- Carries heat from a motor's drive board into the motor's aluminium base, and keeps the two apart electrically at 52.8 V.
- Datum: the motor's axis, on the base's flat top, 67 mm across.
- The board is 62 mm across. Its underside is held 1.2 mm above the base.
- In the middle: a 15 mm bearing and an 11 mm shaft clip that turns.
- Four 4 mm sleeves stand on a 27.5 mm radius at 60, 120, 240 and 300°.
- Three live leads, 1.3 mm thick, rise on a 21 mm radius at 150, 180 and 210°, through 4 mm holes in the base.
- The housing round it is 63.8 mm inside.
- Heat: about 9 W. 20,000 a year.

Board and base are both flat but not perfectly so, and solder joints stand out under the board. A soft silicone sheet fills that gap and insulates; grease would not keep 52.8 V away from the aluminium.

The sheet is 1.5 mm thick and squeezed by a fifth to the 1.2 mm gap. It is cut on a steel-rule die, which makes the outline and all eight holes at one stroke.

At 63 mm it reaches 0.5 mm past the board all round and still drops into the housing. The middle hole is 30 mm, so that the sheet stays clear of bearing and clip when it is squeezed. The sleeves get 4.2 mm holes. The leads get only 2 mm, so silicone covers the edges of the base's 4 mm holes and keeps each lead off the metal.

Silicone yields but keeps its volume. With a 17 mm middle hole, the squeeze would push out about 820 mm³, and the gaps to the housing and the bearing would hold only about 160 mm³, so the sheet could creep over the bearing to the turning clip. With the 30 mm hole, about 670 mm³ is pushed out and there is room for 730 mm³. The board's designer is asked to keep live joints out of that 30 mm circle, where no silicone is sure to cover the metal.

About 2,350 mm² remain. With a sheet of 3 W/(m K), 9 W spread evenly drops about 1.5 K. But most of the heat enters under the board's transistors: if it all passes through a fifth of the sheet, the drop is five times that, about 8 K.

The part in FreeCAD (millimetres):

```python
"""Drive board pad."""

import math

import FreeCAD as App
import Part
from FreeCAD import Vector

PAD_THICK = 1.5
POD_SCREW_R = 27.5
LIMITER_D = 4
DRIVE_BOARD_D, PHASE_R, PHASE_ANGLES = 62, 21, (150, 180, 210)


def polar(radius, angle):
    return radius * math.cos(math.radians(angle)), radius * math.sin(math.radians(angle))


POD_SCREWS = [polar(POD_SCREW_R, a) for a in (60, 120, 240, 300)]

# The middle hole leaves room for the silicone that the squeeze pushes out
DRIVE_PAD_HOLES = [(0, 0, 30), *((x, y, LIMITER_D + 0.2) for x, y in POD_SCREWS), *((*polar(PHASE_R, a), 2) for a in PHASE_ANGLES)]

gap_pad = Part.makeCylinder((DRIVE_BOARD_D + 1) / 2, PAD_THICK)
for x, y, d in DRIVE_PAD_HOLES:
    gap_pad = gap_pad.cut(Part.makeCylinder(d / 2, PAD_THICK, Vector(x, y, 0)))

result = gap_pad
Part.show(result)
```
